- Job: the pivot of a swinging lever that ends the waist travel of a palletizing arm.
- Base: a machined face on an iron boss, with a blind bore of 40 mm, 39 deep. Heights below count from this face.
- Lever: hub 68 mm high and 68 across, bore 45. It must swing about 40° each way and must not lift off.
- Load: at the waist's peak torque, a dog presses the lever with 50 kN at a height of 57 mm. A buffer answers with 46 kN at 22 mm. The pin is left with 4 kN sideways and a tilting moment of 1.8 kN m at the base's face.
- Room: above the lever, stay within 40 mm of the pin's axis, because the turntable passes there.
- Dusty hall; the stop is rarely touched.
- 300 a year.

The tilting moment decides this pin, not the side force. At the base's face the 40 mm section sees 1.85 × 10⁶ N mm / 6,283 mm³ = 294 MPa. That is too close to the yield of plain carbon steel, so I turn the pin from heat-treated 42CrMo4, which yields at roughly 650 MPa.

The lower end is 40.06 mm across and 38 long. It is pressed in until the shoulder meets the boss, which sets the height without measuring. A short taper leads it into the bore.

The journal is 44.9 mm, so the lever has 0.1 mm of play and swings freely. It is 68.3 long, which leaves 0.3 mm of end play. A 56 mm head, 6 mm thick, overlaps the hub and keeps the lever down. With the head in one piece with the pin, there is no screw or washer to work loose. The surface is blackened.

The model, in build123d:

```python
"""Stop pin."""

import math
from build123d import *

AXIS = (0, 0)
STOP_LEVER = (105, 32, 68)
STOP_PIN = (40, 38, 45, 56)  # pressed end and its length, journal, head


def contour(points):
    """A closed wire through (x, y) or (x, y, corner radius)."""
    stops = []
    for before, here, after in zip(points[-1:] + points[:-1], points, points[1:] + points[:1]):
        p = Vector(*here[:2])
        if len(here) < 3 or not here[2]:
            stops.append([p])
            continue
        u, v = (Vector(*before[:2]) - p).normalized(), (Vector(*after[:2]) - p).normalized()
        half = math.acos(u.dot(v)) / 2
        run, rise = here[2] / math.tan(half), here[2] / math.sin(half) - here[2]
        stops.append([p + u * run, p + (u + v).normalized() * rise, p + v * run])
    edges = []
    for here, after in zip(stops, stops[1:] + stops[:1]):
        edges += [Edge.make_three_point_arc(*here)] if len(here) == 3 else []
        edges += [Edge.make_line(here[-1], after[0])] if (here[-1] - after[0]).length > 1e-6 else []
    return Wire(edges)


def outline(points):
    face = Face(contour(list(points)))
    return face if face.normal_at().Z > 0 else Face(contour(list(points)[::-1]))


def turned(profile, centre=AXIS):
    """A body of revolution from (radius, z) or (radius, z, corner radius)."""
    with BuildPart() as body:
        with BuildSketch(Plane.XZ):
            add(outline(profile))
        revolve(axis=Axis.Z)
    return Pos(*centre) * body.part if centre != AXIS else body.part


def lathe_profile(outer, inner=()):
    """A closed section from the outer and the inner line, both from the lower end upward."""
    return [*outer, *(list(inner)[::-1] or [(0, outer[-1][1]), (0, outer[0][1])])]


def stop_pin_line():
    """z = 0 on the shoulder that it is pressed down to."""
    (end, deep, journal, head), high = STOP_PIN, STOP_LEVER[2] + 0.3
    r, big = end / 2 + 0.03, journal / 2 - 0.05
    return [(r - 1, -deep), (r, 2 - deep), (r, 0), (big - 0.5, 0), (big, 0.5), (big, high), (head / 2, high), (head / 2, high + 5), (head / 2 - 1, high + 6)]


with BuildPart() as pin:
    add(turned(lathe_profile(stop_pin_line())))

result = pin.part
```
